A lab hotplate has an upright rod behind it that carries a thermometer arm. Design the piece that joins rod and body. Heights are from the bench.

- The rod is 10 mm thick. Its foot has a 1.2 mm chamfer and a slot 3 mm wide and 4 mm deep, running parallel to the rear wall. The foot stands at 9.5 mm.
- The rod lifts out by hand, drops back easily and must not turn.
- The seat on the rear wall is 29 mm wide. It lies 19.5 mm from the rod's axis at a height of 3 mm and leans 1° away from the rod going up.
- Two M4 pan-head screws (heads 8 x 3.1 mm) enter the wall at 23 and 40.5 mm.
- Load: 5 N down, 166 mm out from the rod.
- Wall up to 70 °C; water and ethanol.
- 20,000 a year.

The load is a tilting moment, 5 x 166 = 830 N mm, so the rod needs two bearings well apart. I put a socket at the foot, up to 18 mm, and a ring from 45.5 to 55 mm. With some 36 mm between their middles, each takes about 23 N.

Glass-filled nylon stands the warm wall, and injection moulding makes both bearings in one piece. A slide from above forms the bores, 10.2 mm below and 10.25 mm in the ring, with a flared lead-in on top.

A wedge across the socket's floor, 3.06 mm wide at its root and 2.2 mm at its tip, enters the rod's slot. It guides the foot in and then seats without play, so the rod can't turn.

Between the bearings the front is open, which gives access to the screws before the rod goes in. Their heads then clear it by 1.4 mm. The flanks widen by 15° each to about 26 mm at the wall, and the back is cored to walls of about 2.5 mm.

The part in CadQuery (millimetres):

```python
"""Rod holder. About the rod's axis, at its height in the product."""

from math import cos, radians, sin, tan
import cadquery as cq

REAR = -65
RIM = 3
SEAT_W, SEAT_DEPTH, SEAT_DRAFT = 29, 1.5, 1
ROD_Y = -83
ROD_D = 10
ROD_SLOT = (3, 4)
HOLDER_FLANK, HOLDER_NOSE, HOLDER_Z, HOLDER_WINDOW, HOLDER_BACK = 15, 7.5, (7, 55), (18, 45.5), 10
HOLDER_SCREWS_Z = (23, 40.5)
HOLDER_WALL, SOCKET_Z, RING_BORE, RING_LEAD, SOCKET_BORE = 2.5, 9.5, 10.25, 0.8, 10.2
KEY_H, KEY_TOP, KEY_ROOT = 3, 2.2, ROD_SLOT[0] + 0.06  # a wedge on which the rod's slot seats without play

back, (foot, top), (sill, lintel), w = REAR + SEAT_DEPTH - ROD_Y, HOLDER_Z, HOLDER_WINDOW, HOLDER_WALL
face = back - HOLDER_BACK
flank = radians(HOLDER_FLANK)
x, y = HOLDER_NOSE * cos(flank), -HOLDER_NOSE * sin(flank)
far = (x + (back + 2 * w - y) * tan(flank), back + 2 * w)


def along_y(low, high, y):
    """A slab between two heights that narrows from the back to y, for draft."""
    d = (back + 3 - y) * tan(radians(1))
    return (
        cq.Workplane("YZ")
        .polyline([(y, low + d), (back + 3, low), (back + 3, high), (y, high - d)])
        .close()
        .extrude(SEAT_W, both=True)
    )


def inner_x(y):
    """Half the width between the side walls at y."""
    return (HOLDER_NOSE - w) / cos(flank) + y * tan(flank)


inner = (
    cq.Workplane("XY")
    .polyline([
        (-inner_x(HOLDER_NOSE), HOLDER_NOSE),
        (inner_x(HOLDER_NOSE), HOLDER_NOSE),
        (inner_x(back + w), back + w),
        (-inner_x(back + w), back + w),
    ])
    .close()
    .extrude(top)
)

# cored from the back
pocket = (
    along_y(foot + w, top - w - 0.5, face + w)
    .union(along_y(foot + w, sill - w, 0))
    .union(along_y(lintel + w - 0.5, top - w - 0.5, 0))
    .intersect(inner)
)
for z in HOLDER_SCREWS_Z:
    pocket = pocket.cut(
        cq.Workplane(obj=cq.Solid.makeCone(4.4, 4.1, HOLDER_BACK + 3, cq.Vector(0, face, z), cq.Vector(0, 1, 0)))
    )

d, n = 0.5, -HOLDER_NOSE - 1
profile = (
    cq.Workplane("YZ")
    .polyline([
        (n, foot + d), (back + 2, foot), (back + 2, top), (n, top - d),
        (n, lintel + d), (face, lintel), (face, sill), (n, sill - d),
    ])
    .close()
    .extrude(SEAT_W, both=True)
)
holder = (
    cq.Workplane("XY")
    .moveTo(-x, y)
    .threePointArc((0, -HOLDER_NOSE), (x, y))
    .lineTo(*far)
    .lineTo(-far[0], far[1])
    .close()
    .extrude(top)
    .intersect(profile)
)
holder = holder.faces("<Z or >Z").edges("not >Y").fillet(1)

behind_seat = (
    cq.Workplane("XY", origin=(0, back, RIM))
    .transformed(rotate=(90 - SEAT_DRAFT, 0, 0))
    .rect(4 * SEAT_W, 4 * top)
    .extrude(-HOLDER_BACK)
)
holder = holder.cut(behind_seat).cut(pocket)

for z in HOLDER_SCREWS_Z:
    holder = holder.cut(
        cq.Workplane(obj=cq.Solid.makeCone(2.15, 2.35, HOLDER_BACK + 3, cq.Vector(0, face, z), cq.Vector(0, 1, 0)))
    )

ring = cq.Workplane("XY", origin=(0, 0, sill)).circle(RING_BORE / 2).extrude(top)
lead = cq.Workplane(
    obj=cq.Solid.makeCone(
        RING_BORE / 2, RING_BORE / 2 + 2 * RING_LEAD, 2 * RING_LEAD, cq.Vector(0, 0, top - d - RING_LEAD)
    )
)
socket = cq.Workplane("XY", origin=(0, 0, SOCKET_Z)).circle(SOCKET_BORE / 2).extrude(sill)
key = (
    cq.Workplane("YZ", origin=(0, 0, SOCKET_Z))
    .polyline([(-KEY_ROOT / 2, 0), (KEY_ROOT / 2, 0), (KEY_TOP / 2, KEY_H), (-KEY_TOP / 2, KEY_H)])
    .close()
    .extrude(ROD_D / 2 + 0.5, both=True)
)

result = holder.cut(ring).cut(lead).cut(socket).union(key)
```
